A mower's floating cover presses onto four posts, each with a plastic ball 12 mm across on a neck of 7.4 mm. Design the piece under the cover that receives the ball.

Datum is the ball's centre. The cover's flat seat, 39 mm across, is 5.25 mm above it, with clearance holes for two 2.9 mm screws from above, 12.5 mm to each side. A 6 mm hole in the middle of the seat takes the top of the ball, and the cover rests on the ball by the hole's rim. The post leans up to 17° in a collision and must turn freely on its ball.

When somebody lifts the mower by its cover, each joint carries 27 N, and it must hold with at least double that in hand. A service technician should still get the cover off by hand, without tools. Expect dust, damp and frost, and perhaps a hundred removals in its life. Four to a mower makes 32,000 a year.

Hold at 54 N but release by hand: that is a snap, and the ball turns in it too. Acetal slides well dry and stands repeated bending, so one moulding does both.

Eight fingers, 2.2 mm thick, reach down round the ball. Six of 1.6 mm with a throat of 10.4 mm would hold about as well, but each would have to spread by 0.8 mm to let the ball pass. Over a free length of 6.4 mm that would strain the root of a flat finger by 1.5 × 1.6 × 0.8 / 6.4² = 4.7%. Fingers in a ring are curved, which would put the inner corners of those six 1.2 mm from the neutral axis instead of 0.8 mm, so the strain there would be 3 × 1.2 × 0.8 / 6.4² = 7%. Acetal takes that once, but for a hundred removals it should stay under about 4%.

So the throat is 11.2 mm, and each finger spreads by only 0.4 mm. In a room that followed the ball closely, that throat would lie only 5.6 mm below the ends of the slots between the fingers, and the corners, 1.3 mm from the axis, would strain by 3 × 1.3 × 0.4 / 5.6² = 5%. The room therefore goes 0.8 mm deeper, with a straight wall, which puts the throat 6.4 mm below the slots' ends and brings the strain to 3 × 1.3 × 0.4 / 6.4² = 3.8%. In return, the cover can rise about 1 mm on the ball before the fingers take hold.

I estimate 70 N on or off, still to be measured. The thicker fingers are 2.2³ / 1.6³ = 2.6 times as stiff as the thin ones would be, and the shallower catch takes about as much back. Slots of about 1.2 mm between the fingers let them bend separately. The slots' ends are rounded to 0.5 mm, because square corners there would start cracks at the fingers' roots.

Below the throat the bore flares to 13.8 mm, so the neck can lean 17° without prising the fingers open. The ball has about 0.16 mm of play round its middle, and its room is open at the top, where a mould pin forms it. Above the curve that catches the ball, the room's wall leans out by 4° all the way up, so that the steel of the slots shuts on that pin without scraping.

The plate is 20 × 32 mm and 2 mm thick, with a boss for each screw.

The model, in build123d:

```python
"""Post socket. From the ball's centre. Eight fingers, 2.2 thick, snap under the ball: about 70 N on or off, against the 27 N that each post carries when the mower hangs by its cover."""

import math
from build123d import *

DRAFT = 1.5
SHUT_OFF = 4  # the lean of a step in a mould's parting, where steel shuts on steel
SIDES = (-1, 1)
LARGE, SMALL = 4.2, 2.9  # thread-forming screws
PILOT = {LARGE: 3.3, SMALL: 2.3}
BOSS = {LARGE: 8.4, SMALL: 6.0}


def oblong(x0, x1, y0, y1, r):
    return [(x0, y0, r), (x1, y0, r), (x1, y1, r), (x0, y1, r)]


def centred(length, width, r):
    return oblong(-length / 2, length / 2, -width / 2, width / 2, r)


def pairs(*places):
    """Each place on the left and on the right."""
    return [(x, side * y, *rest) for x, y, *rest in places for side in SIDES]


def polar(r, angle):
    return r * math.cos(math.radians(angle)), r * math.sin(math.radians(angle))


def slope(angle):
    return math.tan(math.radians(angle))


POST_BALL_D = 12
SOCKET_TOP = 5.25
SOCKET_SCREWS = pairs((0, 12.5))
SOCKET_BARB = 0.4
SOCKET_FINGERS = 8
SOCKET_DROP = 0.8  # extra depth of the ball's room, which puts the throat farther from the fingers' roots
ALONG_Y = Plane.XZ  # sketches in x and z


def outline(corners, inset=0.0, z=0.0):
    """A closed wire round corners (x, y, radius), set in by inset."""
    points = [Vector(x, y, z) for x, y, _ in corners]
    sense = math.copysign(1, sum(a.cross(b).Z for a, b in zip(points, points[1:] + points[:1])))
    turns = []
    for k, (_, _, r) in enumerate(corners):
        a, b = (points[k] - points[k - 1]).normalized(), (points[(k + 1) % len(points)] - points[k]).normalized()
        angle = math.atan2(a.cross(b).Z, a.dot(b))
        inward = Vector(-(a + b).Y, (a + b).X).normalized() * sense
        tip, way = points[k] + inward * (inset / math.cos(angle / 2)), math.copysign(1, angle) * sense
        r = max(r - way * inset, 0.3) if r else 0
        leg = r * math.tan(abs(angle) / 2)
        turns.append((tip - a * leg, tip + inward * (way * r * (1 / math.cos(angle / 2) - 1)), tip + b * leg))
    edges = []
    for (start, middle, end), (following, _, _) in zip(turns, turns[1:] + turns[:1]):
        if (end - start).length > 1e-6:
            edges.append(Edge.make_three_point_arc(start, middle, end))
        if (following - end).length > 1e-6:
            edges.append(Edge.make_line(end, following))
    return Wire(edges)


def tower(corners, *levels):
    """A solid through one outline at several levels (z, inset)."""
    return Solid.make_loft([outline(corners, inset, z) for z, inset in levels], ruled=True)


def rim_at(solid, z):
    """The edges that lie level at z."""
    return [e for e in solid.edges() if all(abs((e @ t).Z - z) < 1e-4 for t in (0, 0.5, 1))]


def drafted(corners, z0, z1, inset=0.0, draft=DRAFT, edge=0.0):
    """An outline at z0, drawn to z1 with draft; edge rounds its far end."""
    solid = tower(corners, (z0, inset), (z1, inset + abs(z1 - z0) * slope(draft)))
    return solid.fillet(edge, rim_at(solid, z1)) if edge else solid


def peg(d, z0, z1, at=(0, 0), draft=1.0):
    """A round boss or hole, d across at z0, that narrows toward z1."""
    place, height = Plane((at[0], at[1], z0), x_dir=(1, 0, 0), z_dir=(0, 0, z1 - z0)), abs(z1 - z0)
    return Solid.make_cone(d / 2, d / 2 - height * slope(draft), height, place) if draft else Solid.make_cylinder(d / 2, height, place)


def rod(d, z0, z1, at=(0, 0)):
    return peg(d, z0, z1, at, 0)


def boss(size, root, tip, at):
    """The boss for a thread-forming screw of that size."""
    return peg(BOSS[size], tip, root, at, -0.7)


def pilot(size, mouth, floor, at):
    return rod(PILOT[size], mouth, floor, at)


def rib(a, b, root, tip, thick=1.8):
    """A drafted rib from a to b that stands from z = root to z = tip, where it is that thick."""
    a, b = Vector(*a), Vector(*b)
    side = Vector(-(b - a).Y, (b - a).X).normalized() * (thick / 2)
    return drafted([(p.X, p.Y, 0) for p in (a + side, b + side, b - side, a - side)], tip, root, draft=-0.6)


def turned(*profile):
    """A profile of corners (r, z) or (r, z, radius), revolved about z."""
    return Solid.revolve(Face(ALONG_Y * outline([(*p, 0)[:3] for p in profile])), 360, Axis.Z)


def lines(*points):
    return [Edge.make_line(a, b) for a, b in zip(points, points[1:])]


def cut(*tools):
    add(list(tools), clean=False, mode=Mode.SUBTRACT)


def only(shape):
    return max(shape.solids(), key=lambda s: s.volume)


def socket_pocket():
    """The ball's room, from the fingers' throat up."""
    r, throat = POST_BALL_D / 2 + 0.1, POST_BALL_D / 2 - SOCKET_BARB
    z = -SOCKET_DROP - math.sqrt(r**2 - throat**2)
    side = [Edge.make_three_point_arc(Vector(throat, z), Vector(polar(r, -15)) - Vector(0, SOCKET_DROP), Vector(r, -SOCKET_DROP)), *lines((r, -SOCKET_DROP), (r + (SOCKET_TOP + SOCKET_DROP) * slope(SHUT_OFF), SOCKET_TOP), (0, SOCKET_TOP), (0, z), (throat, z))]
    return Solid.revolve(Face(ALONG_Y * Wire(side)), 360, Axis.Z)


def socket_slot(angle, foot, end):
    """The slot between two fingers; its end is rounded, to spare their roots."""
    slot = rib(polar(3, angle), polar(10, angle), foot, end, 1.2)
    return slot.fillet(0.5, [e for e in rim_at(slot, end) if e.length > 2])


root, tip, throat, outer = SOCKET_TOP - 2, -6.4, POST_BALL_D / 2 - SOCKET_BARB, POST_BALL_D / 2 + 2.35
with BuildPart() as socket:
    add(turned((0, root), (outer + 0.2, root), (outer - 0.1, tip), (0, tip)))
    cut(*(socket_slot(360 * (k + 0.5) / SOCKET_FINGERS, tip, root - 0.1) for k in range(SOCKET_FINGERS)))
    add([drafted(centred(20, 32, 8), SOCKET_TOP, root), *(boss(SMALL, root, -2.5, at) for at in SOCKET_SCREWS)])
    cut(socket_pocket(), turned((0, -3), (throat, -3), (throat, -3.6), (POST_BALL_D / 2 + 0.9, tip), (0, tip)), *(pilot(SMALL, SOCKET_TOP, -2.5, at) for at in SOCKET_SCREWS))

result = only(socket.part)
```
